When a mowing robot noses into a ridge, something tougher than its blades should touch first. One such piece goes on each flank of the blade guard.

Sizes are from the guard's lower rim, at the middle of its upright side face:

- face: flat for 77 mm lengthwise, 3 mm sheet, curving inward beyond;
- M6 holes 24 mm ahead and behind, 30 mm up;
- lowest blades 6 mm above the rim; contact must come at least 25 mm below them;
- at the lowest setting the rim is 36 mm above level soil, which the piece should not drag on;
- it may stand out by 80 mm at most, where the crop begins;
- load: half the robot's weight, 480 N upward, even at the outer edge;
- driven forward and backward, over stones;
- 100 a year.

Stones would wear aluminium quickly, so this is 3 mm S355, laser-cut, folded and welded, then tumbled and painted.

The sole is 140 x 28 mm and lies 26 mm below the rim. That is 32 mm under the blades, yet 10 mm above level soil at the lowest setting. Both ends turn up at 30° and rise by 25 mm, so it climbs a ridge in either direction. The same shape then fits both flanks.

An upright web joins sole and guard. It narrows toward the top, where two 6.6 mm holes meet the guard's. With 480 N at the sole's outer edge, 26.5 mm from the web's middle, the bending is 12.7 N·m. At the bolt holes 66 mm of width remain, which gives about 128 MPa, a good third of yield.

The upturned ends would be too weak by themselves. Each joins the sole over only 19 mm, because the web's bend takes up the rest of the width. If a stone puts the 480 N on the tip, 46 mm out, the bending is 22 N·m and the stress in that sheet alone would be about 770 MPa, over twice yield. So the web reaches out over both ends and is welded along them. Where they turn up it stands 22 mm high above its bend, and that upright strip alone brings the stress down to about 90 MPa. The last 10 mm of each end reach past the weld and see about 130 MPa.

A 26 mm hole in the web takes out some weight where the section is wider.

CAD program (FreeCAD, mm):

```python
"""Skid. Meets a ridge before the blades do, either way. y runs out from the guard's skirt, z up from the sole."""

import FreeCAD as App
import Part
from FreeCAD import Vector
from math import cos, radians, sin, tan

SIDES = (1, -1)  # left, right
CLEAR = {3: 3.4, 4: 4.5, 5: 5.5, 6: 6.6, 8: 9, 10: 11}  # clearance holes
GUARD_LAP = 6
SKID_T, SKID_DROP, SKID, SKID_TOE, SKID_BOLT = 3, 32, (140, 28), (50, 30), (24, 30)  # the sole runs 32 below the lower blades
X, Y = Vector(1, 0, 0), Vector(0, 1, 0)


def polar(radius, angle):
    return radius * cos(radians(angle)), radius * sin(radians(angle))


def outline(points):
    """A face through points (x, y, z); a fourth number rounds that corner."""
    corners = []
    for i, point in enumerate(points):
        p = Vector(*point[:3])
        if len(point) == 3:
            corners.append((p, None, p))
            continue
        size = point[3]
        u = (Vector(*points[i - 1][:3]) - p).normalize()
        v = (Vector(*points[(i + 1) % len(points)][:3]) - p).normalize()
        angle = u.getAngle(v) / 2
        middle = p + (u + v).normalize() * (size / sin(angle) - size)
        corners.append((p + u * (size / tan(angle)), middle, p + v * (size / tan(angle))))
    edges = []
    for i, (start, middle, end) in enumerate(corners):
        edges.append(Part.LineSegment(corners[i - 1][2], start).toShape())
        if middle is not None:
            edges.append(Part.Arc(start, middle, end).toShape())
    return Part.Face(Part.Wire(edges))


def holes(places, diameter, depth=8):
    return [Part.makeCylinder(diameter / 2, depth, Vector(x, 0, z), Y) for x, z in places]


(length, width), (toe, rise), top = SKID, polar(*SKID_TOE), SKID_DROP - GUARD_LAP + SKID_BOLT[1]
t, r, gap = SKID_T, 6, 0.3
slope = radians(SKID_TOE[1])
inward = Vector(-sin(slope), 0, cos(slope))  # square to the toe
bend = r + t  # outer radius, and how far the web's bend cuts back the sole and the web
toe_bend = bend * tan(slope / 2)
seam = t + gap / 2  # weld seams are cut back until their inner corners meet
end = length / 2 - toe_bend

sole = Part.makeBox(2 * end, width - bend, t, Vector(-end, bend, 0))

tip, knee = Vector(length / 2 + toe, 0, rise), Vector(52, 0, 33)
way = (knee - tip).normalize()
tip = tip + way * (seam / way.dot(inward))
heel = length / 2 + (bend * cos(slope) - seam) / sin(slope)
half = [(heel, 0, bend), (tip.x, 0, tip.z, 2), (knee.x, 0, knee.z, 15), (SKID_BOLT[0] + 10, 0, top + 10, 8)]  # reaches out over the toe and is welded along it
web = outline([*half, *[(-x, *p) for x, *p in half[::-1]]]).extrude(Y * t)
web_bend = outline([(-end, bend, 0), (end, bend, 0), (end, bend, t), (-end, bend, t)])
web_bend = web_bend.revolve(Vector(0, bend, bend), -X, 90)

run, lift = polar(toe_bend, SKID_TOE[1])
start, stop = length / 2 + run, length / 2 + toe
flat = outline([(start, seam, lift), (stop, seam, rise, 8), (stop, width, rise, 8), (start, width, lift)]).extrude(inward * t)
flat_bend = outline([(end, bend, 0), (end, width, 0), (end, width, t), (end, bend, t)])
flat_bend = flat_bend.revolve(Vector(end, 0, bend), -Y, SKID_TOE[1])
toes = [flat, flat_bend, flat.mirror(Vector(), X), flat_bend.mirror(Vector(), X)]

skid = sole.multiFuse([web_bend, web, *toes]).removeSplitter()
for hole in holes([(s * SKID_BOLT[0], top) for s in SIDES], CLEAR[6]) + holes([(0, 36)], 26):
    skid = skid.cut(hole)

result = skid
Part.show(result)
```
